Behind a stepper motor, this plate carries the encoder and the connector housing. Taking the shaft's axis as datum, the motor's rear face is 42.3 mm square with a 16 mm pilot, 2 mm high, and M3 threads 4.5 mm deep at (±15.5, ±15.5); the encoder needs two M2.5 threads at (±16.25, 0) round the 5 mm shaft; the housing, 63 × 42.4 mm outside and 55 × 32 mm inside, is held by long M3 screws at (±25, ±15.5) that arrive with 4 mm to spare. Seven leads of up to 1.2 mm pass from the motor's +x flank into the housing, and on that side, from x = 9.5 outward, a 1.5 mm sheet cover lies flush with the housing's outline; the yearly need is 450, and loads are only those of plugging a cable.

The plate is an adapter between three screw patterns, so I mill it from 6061, 5 mm thick. That gives the housing's screws their 4 mm of thread and still lets the motor's screws sink.

Sinking them is necessary: the housing's wall begins 16 mm above the axis and lands on the heads at 15.5 mm. Counterbores 2.7 mm deep take the 1.65 mm button heads and leave 2.3 mm beneath, so an M3 × 6 enters the motor by 3.7 mm.

The 16 mm bore goes right through. It centres the plate on the motor's pilot and lets the shaft reach the encoder. At +x an open notch, 16 mm high and starting 21 mm from the axis, lets the leads through sideways, with no threading of plugs through a hole.

Round that side the outline steps in by 1.5 mm for the sheet cover, with 0.2 mm of play at the flank. The step starts at x = 8, 1.5 mm short of the cover's edge, which leaves room for the radius of a 3 mm cutter.

The part in CadQuery (millimetres):

```python
"""Back plate. z = 0 is the rear face, under housing and encoder; the motor's face lies on z = 5."""

import cadquery as cq

CLEAR = {1.6: 1.8, 2: 2.4, 2.5: 2.9, 3: 3.4, 6: 6.6}
LEAD_IN = 0.3
BUTTON_CBORE = 6.2
MOTOR_PITCH = 31
REAR_PILOT = 16
ENCODER_EAR_X = 16.25
HOUSING_W, HOUSING_H, HOUSING_CORNER = 63, 42.4, 4.5
BACK_T = 5
BACK_CBORE_DEEP = 2.7
TIE_X, TIE_Y = 25, 15.5
REBATE_X, COVER_T, COVER_PLAY = 8, 1.5, 0.2
WIRE_WAY_X, WIRE_WAY_H, WIRE_WAY_R = 21, 16, 3.5
REBATE_H = HOUSING_H / 2 - COVER_T


def four(x, y):
    return [(-x, -y), (x, -y), (x, y), (-x, y)]


MOTOR_HOLES = four(MOTOR_PITCH / 2, MOTOR_PITCH / 2)
TIE_HOLES = four(TIE_X, TIE_Y)
ENCODER_HOLES = [(-ENCODER_EAR_X, 0), (ENCODER_EAR_X, 0)]


def both_halves(upper):
    return upper + [(x, -y) for x, y in reversed(upper)]


HOUSING_OUTLINE = both_halves([
    (HOUSING_W / 2 - COVER_T - COVER_PLAY, REBATE_H - HOUSING_CORNER + 0.4),
    (HOUSING_W / 2 - COVER_T - COVER_PLAY - HOUSING_CORNER + 0.4, REBATE_H), (REBATE_X, REBATE_H), (REBATE_X, HOUSING_H / 2),
    (HOUSING_CORNER - HOUSING_W / 2, HOUSING_H / 2), (-HOUSING_W / 2, HOUSING_H / 2 - HOUSING_CORNER)])


# way for the leads
wire_way = (
    cq.Workplane("XY")
    .box(HOUSING_W, WIRE_WAY_H, BACK_T, centered=(False, True, False))
    .edges("|Z").fillet(WIRE_WAY_R)
    .translate((WIRE_WAY_X, 0, 0))
)

plate = cq.Workplane("XY").polyline(HOUSING_OUTLINE).close().extrude(BACK_T).cut(wire_way)

# A fitting bore with its lead-in.
plate = (
    plate.faces(">Z").workplane(origin=(0, 0, BACK_T))
    .cskHole(REAR_PILOT, REAR_PILOT + 2 * LEAD_IN, 90)
)

plate = (
    plate.faces("<Z").workplane(origin=(0, 0, 0))
    .pushPoints(MOTOR_HOLES)
    .cboreHole(CLEAR[3], BUTTON_CBORE, BACK_CBORE_DEEP)
)

plate = (
    plate.faces(">Z").workplane(origin=(0, 0, BACK_T))
    .pushPoints(TIE_HOLES)
    .hole(3)
)

plate = (
    plate.faces(">Z").workplane(origin=(0, 0, BACK_T))
    .pushPoints(ENCODER_HOLES)
    .hole(2.5)
)

result = plate
```
